A thumb presses this button, under the knob of a stamp, to lock the handle part way down. Depths are forward from the handle's front face, heights from the button's centre.

- It shows through a slot of 16.4 x 5.9 mm in a frame whose face is 5.5 forward and bowed at radius 90.
- Behind the slot is a recess 19.2 wide; its front wall is 3.75 forward.
- It pushes a lever's nose, 8 wide and 2.2 high, centred 0.9 below. The nose starts 2.5 forward and must move back 1.4, no more.
- The nose pushes back with 3 to 4 N and returns the button.
- A shelf lies 2.95 below.
- The edge of a steel cover begins 1.3 above, at the handle's front face; the button must not touch it.
- It goes in from behind and must not fall out.

We need 100,000 a year.

With only 4 N to carry, a small ABS moulding is enough. The face is 16 x 5.5 mm, which leaves 0.2 mm all round in the slot. It follows the frame's bow and stands 0.7 mm proud. Pressed home it lies 0.7 mm below the frame, so the thumb feels that it has gone in. A shallow dimple marks the middle.

Behind the face a flange, 18 mm wide and 1.2 mm thick, catches behind the slot's ends and keeps the button in. Its flat back rests against the lever's nose.

Two stops reach back from the flange and end 1.4 mm from the handle. They meet it exactly when the lever has moved far enough, so a hard push doesn't load the lever further. Their upper part is cut back 0.2 mm further, clear of the steel cover's edge. The shelf below and the slot guide the button over its short travel.

The model, in FreeCAD:

```python
"""Button. The front is toward -Y; the handle's front face is at y = -9.3 and the button's centre at z = 128.1."""

import FreeCAD as App
import Part
from FreeCAD import Vector

PLAY = 0.2
SHEET = 1
YOKE_Y = 9.3
CROWN_Z = 130.5
APRON_Y = -14.8
APRON_Z = 123.8
APRON_TOP = 134.6
BOW_R = 90
BUTTON_W, BUTTON_H, BUTTON_Z, BUTTON_BACK, BUTTON_TRAVEL, DIMPLE_R = 16, 5.5, 128.1, -13, 1.4, 4
FLANGE_X = BUTTON_W / 2 + 1  # the flange's ends stand 0.6 clear of the recess's sides, and one bears the gate
NOSE_Y = -11.8


def bow(y):
    return Part.makeCylinder(BOW_R, APRON_TOP - APRON_Z, Vector(0, y + BOW_R, APRON_Z))


def block(x, width, front, back):
    """Box of the button's height, centred on x, from y = front to y = back."""
    corner = Vector(x - width / 2, front, BUTTON_Z - BUTTON_H / 2)
    return Part.makeBox(width, back - front, BUTTON_H, corner)


knob = block(0, BUTTON_W, APRON_Y - 1, BUTTON_BACK)
edges_along_y = [e for e in knob.Edges if abs(e.tangentAt(e.FirstParameter).y) > 0.9]
knob = knob.makeFillet(0.6, edges_along_y).common(bow(APRON_Y - 0.7))

flange = block(0, 2 * FLANGE_X, BUTTON_BACK, NOSE_Y)

# stops, which also guide it over the shelf
stops = [
    block(s * (BUTTON_W / 2 - 1.5 / 2), 1.5, NOSE_Y, -YOKE_Y - BUTTON_TRAVEL)
    for s in (-1, 1)
]

# clear of the steel cover's edge
clearance = Part.makeBox(
    2 * BUTTON_W,
    YOKE_Y + BUTTON_TRAVEL + PLAY,
    APRON_TOP - (CROWN_Z - SHEET - 0.4),
    Vector(-BUTTON_W, -YOKE_Y - BUTTON_TRAVEL - PLAY, CROWN_Z - SHEET - 0.4),
)

dimple = Part.makeSphere(DIMPLE_R, Vector(0, APRON_Y - 0.4 - DIMPLE_R, BUTTON_Z))

result = knob.multiFuse([flange] + stops).cut(clearance).cut(dimple).removeSplitter()
Part.show(result)
```
